Forty times a year an underwater vehicle needs an arm that carries its starboard rear thruster clear of the Ø160 PVC hull and hides the thruster's wires. With x aft from the hull's Ø10 wire hole, whose Ø18 dowel stands out 12 mm, and y outboard from the hull's axis, the hull offers two M4 threads at x = 35, 10 mm above and below the axis; the thruster is a level Ø50.8 can through x = 24.5, y = 190.5, running aft and 30° inboard. From that point its stub reaches forward and inward at right angles to the can, with a Ø21.94 collar 37 to 42 mm from the can's axis, a 35° taper behind it and a Ø11.84 spigot to 52.5 mm, and the arm bears 35 N of thrust and knocks of 200 N as far out as y = 235.

The root is short and the lever long: 200 N × 155 mm makes 31 N m at the hull. I mill the arm from 38 mm PVC plate, 60 mm long at the root, where that moment gives 31,000 / (60 × 38² / 6) = 2.1 MPa. Solvent cement can carry this, and two M4 screws back it up.

The screws' counterbores open in the slanted outer face, where the thruster's can covers them. That face has a saddle of 25.4 mm radius for the can. Behind it lie a Ø22 seat for the collar and a Ø12 bore for the seals.

Two M8 threads from below take cone-point screws that press on the taper and pull the can home. A Ø10 way, 62 mm deep from the hull side, meets the seal bore, so the wires stay inside.

CAD program (OpenSCAD, mm):

```openscad
/* Starboard rear arm, drawn to port and mirrored. Here x runs aft from the face of the collar at the hull's front, so that the wire hole is at x = 392; y runs to starboard and z up, both from the hull's axis. */

$fn = 96;
eps = 0.01;

HULL_R = 80;
HULL_X0 = 12;
HULL_X1 = 476;
CAN_R = 25.4;  // 2 inch tube
CAN_L = 82;
PORT_Z = CAN_L / 2;
NOSE_Z1 = 118;
STUB_COLLAR_R = 11;
STUB_R = 6;
STUB_COLLAR = 37;
STUB_STEP = 42;
STUB_TAPER = 35;
COLLAR_PLAY = 0.03;
LOCK_D = 8;
LOCK_PITCH = 1.25;
LOCK_L = 12;
LOCK_TIP_R = 1;
LOCK_X = 32;
LOCK_OFFSET = 6;
VECTOR = 30;  // of the horizontal thrusters, from the hull's axis
REAR_AT = [381, 211];
PLATE = 38;
EDGE_R = 4;
SADDLE_FACE = 18.5;  // from a can's axis to the face of its mount
SADDLE_Z0 = -11.5;
ARM_X0 = 378;
ARM_X1 = 438;
WAY_D = 10;
REAR_WAY_X = 392;
SOCKET_END = 54;
// a hollow dowel locates the mount and seals each way with a cemented socket joint
DOWEL_D = 18;
DOWEL_L = 20;
DOWEL_IN = 8;
ARM_SCREWS = [[427, -10], [427, 10]];
ARM_SCREW_Y = 121.4;
SOCKET_FLOOR = STUB_STEP + 1;
ROOT_Y = 77;

// Height of a circle above its centre, that far to the side.
function rise(r, offset) = sqrt(r * r - offset * offset);

// The drill's size.
function core_of(d, thread, pitch, ream) =
    thread > 0 ? round((d - pitch) * 20) / 20 : d - (ream ? 0.2 : 0);

// A hole up along z from its mouth at the origin; seat is [diameter, depth].
module drill(d, depth, thread = 0, pitch = 0, ream = false, seat = undef, flat = false, lead = 2) {
    r = d / 2;
    core = core_of(d, thread, pitch, ream) / 2;
    step = thread > 0 ? thread : depth - 1;
    wall = thread > 0 || ream ? [[r, step], [core, step]] : [];
    mouth = is_undef(seat) ? [[r, -lead]]
        : [[seat[0] / 2, -lead], [seat[0] / 2, seat[1]], [r, seat[1]]];
    rotate_extrude()
        polygon(concat([[0, -lead]], mouth, wall,
            [[core, depth], [0, depth + (flat ? 0 : core * tan(31))]]));
}

// A blind thread for a screw that goes in so far.
module tapped(d, pitch, screw) {
    drill(d, screw + 3.2 * pitch, thread = screw + 1.5 * pitch, pitch = pitch);
}

// How far from the can's axis the collar's tapered back has that radius.
function taper_at(r) = STUB_COLLAR - (STUB_COLLAR_R - COLLAR_PLAY - r) / tan(STUB_TAPER);

// How deep a set screw's top lies when its 90 degree point meets the taper:
// the plane that touches both cones passes through both their apexes.
function lock_sunk() =
    let (along = sqrt(2) * sin(STUB_TAPER),
         apex = along * (LOCK_X - taper_at(0)) - rise(1, along) * LOCK_OFFSET)
    PLATE / 2 - apex - LOCK_TIP_R - LOCK_L;

// Where the face under a horizontal thruster crosses that x.
function face_at(x) =
    REAR_AT[1] - SADDLE_FACE * cos(VECTOR)
    - (x - REAR_AT[0] + SADDLE_FACE * sin(VECTOR)) * tan(VECTOR);

// The thruster's frame: x along the can, -y towards the hull.
module at_thruster() {
    translate([REAR_AT[0], REAR_AT[1], 0])
        rotate([0, 0, -VECTOR])
            children();
}

// Along the stub's axis, that far from the can's.
module on_stub(distance) {
    translate([PORT_Z, -distance, 0])
        rotate([90, 0, 0])
            children();
}

module lock_holes() {
    for (s = [-1, 1])
        translate([PORT_Z + s * LOCK_OFFSET, -LOCK_X, -PLATE / 2])
            tapped(LOCK_D, LOCK_PITCH, ceil(lock_sunk() + LOCK_L));
}

// 20 degrees, for the O-ring
module lead_in() {
    on_stub(SOCKET_FLOOR)
        rotate_extrude()
            polygon([[0, -eps], [STUB_R + 0.55, -eps], [STUB_R + 0.55, 0],
                     [STUB_R, 1.5], [0, 1.5]]);
}

// The seat for the collar of a thruster's wire stub, the bore for its seals,
// and the threads of its two set screws.
module socket_holes() {
    on_stub(SADDLE_FACE)
        drill(2 * STUB_COLLAR_R, SOCKET_FLOOR - SADDLE_FACE, ream = true, flat = true);
    on_stub(SOCKET_FLOOR)
        drill(2 * STUB_R, SOCKET_END - SOCKET_FLOOR, ream = true);
    lock_holes();
    lead_in();
}

module saddle() {
    rotate([0, 90, 0])
        translate([0, 0, SADDLE_Z0])
            cylinder(r = CAN_R, h = NOSE_Z1 - SADDLE_Z0, $fn = 192);
}

module way_hole() {
    translate([REAR_WAY_X, HULL_R, 0])
        rotate([-90, 0, 0])
            drill(WAY_D, 62, seat = [DOWEL_D, DOWEL_L - DOWEL_IN + 0.5]);
}

// the can covers the screws' counterbores
module screw_holes() {
    face = face_at(ARM_SCREWS[0][0] - 4);
    for (p = ARM_SCREWS) {
        translate([p[0], rise(HULL_R, p[1]), p[1]])
            rotate([-90, 0, 0])
                drill(4.5, ARM_SCREW_Y - HULL_R + 2);
        translate([p[0], face, p[1]])
            rotate([90, 0, 0])
                drill(8, face - ARM_SCREW_Y, flat = true);
    }
}

module blank() {
    intersection() {
        rotate([-90, 0, 0])
            linear_extrude(REAR_AT[1])
                offset(r = EDGE_R) offset(delta = -EDGE_R)
                    translate([ARM_X0, -PLATE / 2])
                        square([ARM_X1 - ARM_X0, PLATE]);
        translate([0, 0, -PLATE])
            linear_extrude(2 * PLATE)
                polygon([[ARM_X0, ROOT_Y], [ARM_X1, ROOT_Y],
                         [ARM_X1, face_at(ARM_X1)], [ARM_X0, face_at(ARM_X0)]]);
    }
}

difference() {
    blank();
    translate([HULL_X0, 0, 0])
        rotate([0, 90, 0])
            cylinder(r = HULL_R, h = HULL_X1 - HULL_X0, $fn = 360);
    at_thruster() {
        saddle();
        socket_holes();
    }
    way_hole();
    screw_holes();
}
```
